Design the white of a toy robot's eye, a round piece that children push onto its block-built face. Take the face as datum plane and the eye's middle as centre: a socket, 6.98 mm across and 8.4 mm deep, lies at (-5, 5). Below the centre the face stands back 10 mm, and a block's stud at (-5, -5) comes to within 2 mm of the datum. Children also push the eye onto whole blocks, which have a second socket at (5, -5). A black ABS pupil, 13.4 mm across, is fixed on the front for good by a central peg 4.0 mm in diameter and 2.6 mm long. The pupil's back has a ring-shaped recess, 0.6 mm deep, between radii 3.4 and 5.4 mm. Each socket should let go at 10 to 30 N. The other eye's centre is 40 mm away. There are two per robot, 60,000 a year.

A disc 20.4 mm across and 2.8 mm thick leaves almost 20 mm to the other eye. It is moulded in white ABS, which cements well to a pupil of the same plastic.

Two 7 mm studs on the back fit a whole block; on the robot's face one of them grips, and being square it also keeps the eye from turning. They are straight for 3 mm and then taper to their full 8 mm. Their outer corners would reach 12 mm from the centre and show past the disc, so they are cut to a 20 mm circle.

The pupil's peg goes into a 4.12 mm through hole, which leaves 0.06 mm all round for cement. The mould parts at the back of the disc. Its gate is on the front, 4.4 mm from the centre, where the pupil's recess takes the stub and hides it. The front rim is rounded to 0.8 mm for small fingers.

The part in CadQuery (millimetres):

```python
"""Eye."""

import cadquery as cq

GAP = 0.05  # every face stands this far inside the grid
STUD, STUD_LONG, STUD_TAPER = 7.0, 8.0, 3.5
RUN = 0.12
DRAFT = 0.6
UL = (-5, 0, 5)
LR = (5, 0, -5)
SHORT_FIT = 3.0
EYE_D = 20.4
EYE_THICK = 2.8
PUPIL_PEG = 4.0


def studs(cells, fit, hollow, long=STUD_LONG, taper=STUD_TAPER):
    """Straight where it grips, tapered to lead in, cored from the tip."""
    root = cq.Workplane("ZX", origin=(0, -GAP, 0)).pushPoints([(z, x) for x, _, z in cells])
    grip = root.rect(STUD, STUD).extrude(fit)
    lead = (
        cq.Workplane("ZX", origin=(0, fit - GAP, 0))
        .pushPoints([(z, x) for x, _, z in cells])
        .rect(STUD, STUD)
        .extrude(long - fit, taper=taper)
    )
    core = (
        cq.Workplane("XZ", origin=(0, long - GAP, 0))
        .pushPoints([(x, z) for x, _, z in cells])
        .rect(hollow, hollow)
        .extrude(long, taper=1)
    )
    return grip.union(lead).cut(core)


envelope = (
    cq.Workplane("ZX", origin=(0, -GAP, 0))
    .circle((EYE_D - 0.4) / 2)
    .extrude(STUD_LONG, taper=DRAFT)
)

disc = (
    cq.Workplane("XZ", origin=(0, -GAP, 0))
    .circle(EYE_D / 2)
    .extrude(EYE_THICK)
    .faces("<Y")
    .edges()
    .fillet(0.8)
    .faces("<Y")
    .workplane()
    .hole(PUPIL_PEG + RUN)  # the pupil is cemented in
)

eye = studs((UL, LR), SHORT_FIT, hollow=2.4).intersect(envelope).union(disc)

result = eye
```
